- The upright of a turret that slews on a column; it carries a lifting boom's fork.
- Stands on a flat deck and ends under a flat crown plate 455 mm higher.
- Inside its foot a hub 115.6 mm across rises 10 mm above the deck, with a weld round it.
- Under the crown, bolt heads 16 mm across stand with their centres 84.2 mm or more from the axis.
- An air nipple, 20 mm across, leaves horizontally to the front, 96 mm above the deck.
- Bending at the foot: up to 2.6 kN m toward the front, and up to 1.1 kN m toward either side as the arm swings.
- Yearly need: 40.

The neighbours leave a band for the diameter: the bore must clear the hub and its weld, and the outside must stay within 76 mm of the axis for the bolt heads. Stock tube of 140 mm with a 4.5 mm wall fits. Its 131 mm bore leaves almost 8 mm round the hub, and 6 mm remain between wall and bolt heads for the crown's weld.

The plain section has 62,900 mm³, so 2.6 kN m gives 41 MPa. The 20.5 mm nipple hole lies on the front, where bending is greatest, and raises the nominal stress to just under 50 MPa. As the load turns with the turret, slewing doesn't reverse that stress. Only the 1.1 kN m toward the sides reverses, at 17 MPa, so S235 is enough.

It is sawn square to 455 mm and drilled once. The hole has 0.5 mm of play so that the nipple can find its thread inside.

CAD program (CadQuery, mm):

```python
"""Turret tube."""

import cadquery as cq

COLUMN_D = 140
TURRET_WALL = 4.5
DECK_Z = 1660
DECK_T = 20
CROWN_Z = 2135
NIPPLE_Z = 1776

tube = (
    cq.Workplane("XY")
    .circle(COLUMN_D / 2)
    .circle(COLUMN_D / 2 - TURRET_WALL)
    .extrude(CROWN_Z - DECK_Z - DECK_T)
)
nipple_hole = (
    cq.Workplane("YZ", origin=(COLUMN_D / 2, 0, NIPPLE_Z - DECK_Z - DECK_T))
    .circle(20.5 / 2)
    .extrude(-2 * TURRET_WALL)
)

result = tube.cut(nipple_hole)
```
